- Joins a drone motor's turning bell to its bearings, and centres the propeller. Heights are from the motor's mounting face.
- Two 12 mm bearings: the lower inner ring's bottom is at -1.97 mm, the upper one's top at 29. A spacer of 12.1 mm bore stands between the inner rings and carries the clamp past the balls.
- Bell: 12 mm bore from 29 to 35.5 mm, then a 16.4 mm recess up to its top face at 37.5. It must not slip on the shaft.
- Propeller hub: sits on that top face, with a 16 mm pilot bore 2.3 mm deep.
- Below, a 15.5 mm disc is drawn against the lower ring by an M5 screw, which reaches 7.5 mm past the disc and clamps with about 3 kN.
- Load: 98 N of lift, from bell to bearings, at up to 2,700 rpm. Drive torque goes from bell to hub directly.
- Rain and dust. 240 a year.

Lift pulls the bell upward off its bearings, so the shaft gets a head above the bell and a screwed disc below the bearings. The press fit then only has to locate.

The head is 15.95 mm in diameter and 4 mm high. Half of it lies in the bell's recess; the other half stands up as the propeller's pilot, 0.3 mm short of the bore's floor, so the hub seats on the bell. The body is 12 mm through the bearings and 12.03 mm in the bell, for the press.

The lower end stops at -1.5 mm, about 0.5 mm inside the ring, so the disc clamps the ring and not the shaft. The M5 thread is 11 mm deep. Round it 93 mm² remain, and 3 kN gives 32 MPa.

Stainless 420 resists rain and can be hardened to 45 HRC. I turn it with stock, harden it and grind the seats, since they set how true the propeller runs. A grinding wheel can't leave a sharp corner under the head: its radius would ride on the edge of the bell's bore and hold the head off the recess's floor. So the wheel runs out in a groove there, 1 mm wide and 0.2 mm deep, which leaves 5 mm of press. I turn it before hardening, with a tool of at most 0.2 mm nose radius, so that its own corner stays clear of the bell.

CAD program (FreeCAD, mm):

```python
"""Motor shaft."""

import FreeCAD as App
import Part
from FreeCAD import Vector

PITCH = {3: 0.5, 4: 0.7, 5: 0.8}
BREAK = 0.5  # lead-in chamfers
PILOT_RECESS = 2
BEARING_BORE = 12
BEARING_TOP = 29
BELL_TOP = 37.5
SHAFT_HEAD_D = 16
SHAFT_HEAD = 4
SHAFT_TAP = 11
PRESS = 0.03
GROOVE_W, GROOVE_DEPTH = 1, 0.2  # under the head, where the grinding wheel runs out; tool nose radius 0.2 at most


def half_section(outline):
    """The half section of a turned piece, from (radius, length) corners."""
    points = [Vector(r, 0, z) for r, z in outline]
    return Part.Face(Part.makePolygon(points + points[:1]))


def tapped(d, depth):
    """A blind tapped hole: the thread at its major diameter, and the tap drill 3 pitches deeper."""
    thread = Part.makeCylinder(d / 2, depth)
    drill = Part.makeCylinder((d - PITCH[d]) / 2, depth + 3 * PITCH[d])
    return thread.fuse(drill).removeSplitter()


SHAFT_END, SHAFT_NECK = BREAK - PILOT_RECESS, BELL_TOP - SHAFT_HEAD / 2  # it ends short, so that the retainer clamps the inner rings
SHAFT_HEAD_R = SHAFT_HEAD_D / 2 - 0.025
SHAFT_OUTLINE = [(0, SHAFT_END), (BEARING_BORE / 2 - BREAK, SHAFT_END), (BEARING_BORE / 2, SHAFT_END + BREAK), (BEARING_BORE / 2, BEARING_TOP + BREAK), ((BEARING_BORE + PRESS) / 2, BEARING_TOP + BREAK),
                 ((BEARING_BORE + PRESS) / 2, SHAFT_NECK - GROOVE_W), ((BEARING_BORE + PRESS) / 2 - GROOVE_DEPTH, SHAFT_NECK - GROOVE_W),
                 ((BEARING_BORE + PRESS) / 2 - GROOVE_DEPTH, SHAFT_NECK), (SHAFT_HEAD_R, SHAFT_NECK), (SHAFT_HEAD_R, SHAFT_NECK + SHAFT_HEAD - BREAK), (SHAFT_HEAD_R - BREAK, SHAFT_NECK + SHAFT_HEAD), (0, SHAFT_NECK + SHAFT_HEAD)]

shaft = half_section(SHAFT_OUTLINE).revolve(Vector(0, 0, 0), Vector(0, 0, 1), 360)
shaft = shaft.cut(tapped(5, SHAFT_TAP).translated(Vector(0, 0, SHAFT_END)))

result = shaft
Part.show(result)
```
